This is the floor of a hand-pushed welding cart, 200 a year, used indoors. It lies on a welded frame of 40 mm square steel tube, 1,140 x 680 mm outside, with cross tubes centred at x = 280, 700 and 1,120. All positions are from the middle of the front edge. Two 40 mm posts rise through the rear corners at (1,120, ±320). M8 bolts pass through it for a cabinet at (160, ±320), (250, ±320) and (280, ±110), and for a 45 kg welding source at x = 560 and 990, y = -260 and -80. Side panels need M5 threads at x = 548 and 848, y = ±293. A steel stand with 28 kg on it is fixed on top, its two legs at x = 540 and 980, from y = 45 to 265.

The deck has to close the frame, carry about 75 kg between the tubes and hold many hole positions in one piece. I cut it by laser from 3 mm S235, which welds to the frame and to the stand and needs no tooling.

With all 28 kg on one leg of the stand, the worst spot is the front leg at x = 540, between tube edges at 300 and 680. Even then, a strip only as wide as the leg, 220 mm, would see 24,300 N mm / 330 mm³ = 74 MPa, so 3 mm is enough without ribs.

The outline is the frame's own, 1,140 x 680. The rear corners are notched for the posts with 0.5 mm of play. Bolt holes are 9 mm for M8. Three millimetres would give an M5 screw fewer than four turns, so the panel positions are 7 mm holes for blind rivet nuts. At y = ±293 the nuts pass 3.5 mm clear of the side tubes.

CAD program (FreeCAD, mm):

```python
"""Deck."""

import FreeCAD as App
import Part
from FreeCAD import Vector

CART_L, CART_W = 1140, 680
TUBE = 40
DECK_T = 3
CROSS_XS = (280, 700)  # cross rails under the deck
RAIL_Y = (CART_W - TUBE) / 2
POST_X = CART_L - TUBE / 2
RIVET_D = 7
PANEL_FOOT_SCREWS, PANEL_FOOT_IN = (-150, 150), 47
PANEL_GAP = 4
CAB_D = 300
FLOOR_BOLTS = [(x, s * y) for x, y in ((160, RAIL_Y), (250, RAIL_Y), (CROSS_XS[0], 110)) for s in (-1, 1)]
SOURCE_XS = (470, 1066)
SOURCE_Y = -170
SOURCE_FEET = [(x, y) for x in (90, 520) for y in (-90, 90)]
METRIC = {3: (0.5, 3.4, 5.5, 2.5), 4: (0.7, 4.5, 7, 3), 5: (0.8, 5.5, 8.5, 4), 6: (1, 6.6, 10, 5), 8: (1.25, 9, 13, 6), 10: (1.5, 11, 16, 8)}


def clear(d):
    return METRIC[d][1]


SIDE_RAIL_L = CART_L - TUBE
PANEL_L = SIDE_RAIL_L - CAB_D - PANEL_GAP
PANEL_X = CAB_D + PANEL_L / 2
DECK_NUTS = [(PANEL_X + u, s * (CART_W / 2 - PANEL_FOOT_IN)) for u in PANEL_FOOT_SCREWS for s in (-1, 1)]
SOURCE_BOLTS = [(SOURCE_XS[0] + x, SOURCE_Y + y) for x, y in SOURCE_FEET]

deck = Part.makeBox(CART_L, CART_W, DECK_T, Vector(0, -CART_W / 2, 0))
cuts = []
notch = TUBE + 1
for y in (-RAIL_Y, RAIL_Y):
    cuts.append(Part.makeBox(notch, notch, DECK_T + 2, Vector(POST_X - notch / 2, y - notch / 2, -1)))
for spots, d in ((FLOOR_BOLTS + SOURCE_BOLTS, clear(8)), (DECK_NUTS, RIVET_D)):
    for x, y in spots:
        cuts.append(Part.makeCylinder(d / 2, DECK_T + 2, Vector(x, y, -1)))
deck = deck.cut(cuts)

result = deck
Part.show(result)
```
